This arm joins a 0.65 kg touch screen to a tilting pivot on a robot's mast. From the pivot's axis, the screen's mounting plate stands upright 99 mm ahead, centred 57 mm higher, and is held by two M4 screws one above the other, 20 mm apart, that reach 9 mm into the arm. The pivot is an 8 mm pin, and friction washers 22 mm across press on both sides of the arm with 800 N. A fixed 4 mm stop pin, 14.5 mm behind the axis, reaches 3 mm into the arm's side and must end the tilt at 30 degrees each way. A base plate lies 26 mm below the axis. Someone who pushes the screen against its stop can apply 9.5 N m. Twenty a year are wanted, in black.

Offset and tilt give the outline: a short tail round the pivot, a strut rising forward at 45 degrees, and an upright head 36 mm high for the plate. I mill it in one piece from 6061-T6, 24 mm wide, and anodise it black.

The strut is 16 mm thick, so 9.5 N m bends it by only 9,500 / (24 x 16² / 6) = 9 MPa. What a user feels is then the friction joint and no spring in the arm. The tail's corners lie within 24 mm of the axis and clear the base at any tilt. But the strut's lower edge alone would pass only 8 mm from the axis, so the washers, 11 mm in radius, would overhang it by up to 3 mm and about a tenth of their face would press on nothing. So the arm has a round boss 24 mm across about the axis, over its full width, which carries the washers all round with 1 mm to spare. A 10 mm radius, which an end mill can cut, joins the boss to the strut's lower edge.

The stop is an arc slot in the side, 4.4 wide and 5 deep, with its ends set for 30 degrees at the pin's flank. It lies outside the washer. The pin bears there with 9,500 / 14.5 = 655 N on 4 x 3 mm, or 55 MPa. Profile, bore and slot are cut in one set-up, and the head is tapped M4, 11 deep.

CAD program (CadQuery, mm):

```python
"""Screen arm. About the pivot: X runs rearward and Y up. Its tail has the slot in which the stop pin runs."""

import math
import cadquery as cq

PITCH = {2.5: 0.45, 3: 0.5, 4: 0.7, 5: 0.8, 6: 1}
LEAD_IN, RUN_OUT = 0.5, 3  # the chamfer at the mouth of each fit; how far a blind hole is drilled past its thread
DOWEL_D = 4
SCREEN, SCREEN_Y, SCREEN_Z = (250, 16, 160), 14, 1283
HUMP = (180, 10, 110)
VESA_T = 3
HEAD_SCREW = 10
SCREEN_BACK = SCREEN_Y + SCREEN[1] + HUMP[1]
PIVOT_Y, PIVOT_Z, TILT = 142, 1226, 30
ARM_W, ARM_T, ARM_SLOPE, ARM_HEAD, ARM_TAIL = 24, 16, 45, 36, 24
LUG_R = 20
ARM_TAP = 11
PIVOT_D = 8
STOP_R, STOP_SLOT = 14.5, (4.4, 5)  # the stop pin's radius; width and depth of its slot
ARM_REACH, ARM_RISE = PIVOT_Y - SCREEN_BACK - VESA_T, SCREEN_Z - PIVOT_Z
STOP_SWEEP = TILT - math.degrees((STOP_SLOT[0] - DOWEL_D) / 2 / STOP_R)


def outline(corners, height):
    """A plate with corners (x, y) or (x, y, radius)."""
    plate = cq.Workplane("XY").polyline([c[:2] for c in corners]).close().extrude(height)
    for x, y, radius in (c for c in corners if len(c) > 2):
        plate = plate.edges(cq.selectors.NearestToPointSelector((x, y, height / 2))).fillet(radius)
    return plate


def polar(radius, angle):
    """The point at that radius and angle about the pivot."""
    return radius * math.cos(math.radians(angle)), radius * math.sin(math.radians(angle))


slope = math.tan(math.radians(ARM_SLOPE))
skew = ARM_T / 2 / math.sin(math.radians(ARM_SLOPE))
low, high, tail = ARM_RISE - ARM_HEAD / 2, ARM_RISE + ARM_HEAD / 2, ARM_TAIL / 2
arm = outline([
    (LUG_R, -tail, 8), (LUG_R, tail, 8), (skew - tail / slope, tail, 10), (skew - high / slope, high, 12), (-ARM_REACH, high), (-ARM_REACH, low),
    (-skew - low / slope, low, 10), (-skew, 0), (0, -tail)], ARM_W)
arm = arm.union(cq.Workplane("XY").circle(tail).extrude(ARM_W))  # the boss, which carries the friction washers all round
arm = arm.edges("|Z").edges(cq.selectors.NearestToPointSelector((-tail, 0, ARM_W / 2))).fillet(10)  # where the boss meets the strut's lower edge
arm = arm.faces("<Z").workplane(origin=(0, 0, 0)).cskHole(PIVOT_D, PIVOT_D + 2 * LEAD_IN, 90)

inner, outer = STOP_R - STOP_SLOT[0] / 2, STOP_R + STOP_SLOT[0] / 2
stop_slot = (
    cq.Workplane("XY")
    .moveTo(*polar(outer, -STOP_SWEEP))
    .threePointArc((outer, 0), polar(outer, STOP_SWEEP))
    .tangentArcPoint(polar(inner, STOP_SWEEP), relative=False)
    .threePointArc((inner, 0), polar(inner, -STOP_SWEEP))
    .tangentArcPoint(polar(outer, -STOP_SWEEP), relative=False)
    .close()
    .extrude(STOP_SLOT[1])
)
arm = arm.cut(stop_slot)

screws = [(k * HEAD_SCREW, 0) for k in (-1, 1)]
arm = (
    arm.faces("<X").workplane(origin=(-ARM_REACH, ARM_RISE, ARM_W / 2))
    .pushPoints(screws).hole(4, ARM_TAP)
    .pushPoints(screws).hole(4 - PITCH[4], ARM_TAP + RUN_OUT)
)

result = arm
```
